A hook's wrist is held by friction on a nylon sleeve. Nylon creeps, so the clamping force must come from something with give, and that is your part.

Put the origin on the wrist's axis, with x toward an M4 set screw that pushes inward at radius 11.2. Two bronze jaws form a cylinder 19.8 mm across. Toward the screw it is cut off flat at x = 6.4; only the nylon sleeve stands out of that gap, with a flat at x = 8 that your part must not touch. Each jaw wants about 600 N, at 60 degrees either side of x. The screw then pushes with about 750 N, and your part should yield at least 0.5 mm under it.

The recess is 6.6 mm deep along the axis. Seen along the axis it is a slot with ends of 8 mm radius, centred at x = 3.3, y = ±2.4. The part goes in before the jaws, through a 20 mm bore from behind, and then moves 5 mm sideways into place. It may get wet. Yearly need: 200.

So much force with half a millimetre of give, in a recess this small, calls for a highly stressed bow. I mill it from stainless 420 and harden it to 50 HRC. The outline is too thick and too tapered to bend from strip.

The bow is 6.4 mm wide, which leaves 0.2 mm in the recess. At the crown, under the screw, it is 2.2 mm thick. The feet's forces bend it there with about 5,700 N mm; on 5.2 mm³ that is 1,100 MPa, which only a hardened steel stands. The moment falls toward the feet, so the bow thins to about 1.6 mm at its shoulders. This evens out the stress and adds give.

Each foot ends in a 0.6 mm radius, which slides on its jaw without digging in. The feet span 19.4 mm, so the bow passes the 20 mm bore.

The part in FreeCAD (millimetres):

```python
"""Friction spring."""

from math import cos, radians, sin
import FreeCAD as App
import Part
from FreeCAD import Vector

JAW_D = 19.8
BOW_W, BOW_FOOT_ANGLE, BOW_FOOT_R, BOW_FOOT_LEAD = 6.4, 60, 0.6, 20
BOW_INSIDE, BOW_OUTSIDE = [(9, 0), (7.8, 6.6)], [(11.2, 0), (9.2, 7.3)]  # at its crown and its shoulder


def polar(r, angle, centre=Vector(0, 0, 0)):
    return centre + Vector(r * cos(radians(angle)), r * sin(radians(angle)), 0)


def bow_outline():
    foot, way = polar(JAW_D / 2 + BOW_FOOT_R, BOW_FOOT_ANGLE), BOW_FOOT_ANGLE + BOW_FOOT_LEAD + 90
    toe = [polar(BOW_FOOT_R, way + turn, foot) for turn in (90, 0, -90)]
    sides = []
    for side, end in ((BOW_INSIDE, toe[0]), (BOW_OUTSIDE, toe[-1])):
        spline = Part.BSplineCurve()
        spline.interpolate(
            Points=[Vector(x, y, 0) for x, y in side] + [end],
            InitialTangent=Vector(0, 1, 0),
            FinalTangent=polar(1, way),
        )
        sides.append(spline.toShape())
    half = [sides[0], Part.Arc(*toe).toShape(), sides[1]]
    mirrored = [e.mirror(Vector(0, 0, 0), Vector(0, 1, 0)) for e in reversed(half)]
    return Part.Face(Part.Wire(half + mirrored))


# hardened, and tapered to an even stress; bow and screw are drawn just touching, before the screw is set
outline = bow_outline()
outline.translate(Vector(0, 0, -BOW_W / 2))
result = outline.extrude(Vector(0, 0, BOW_W))

Part.show(result)
```
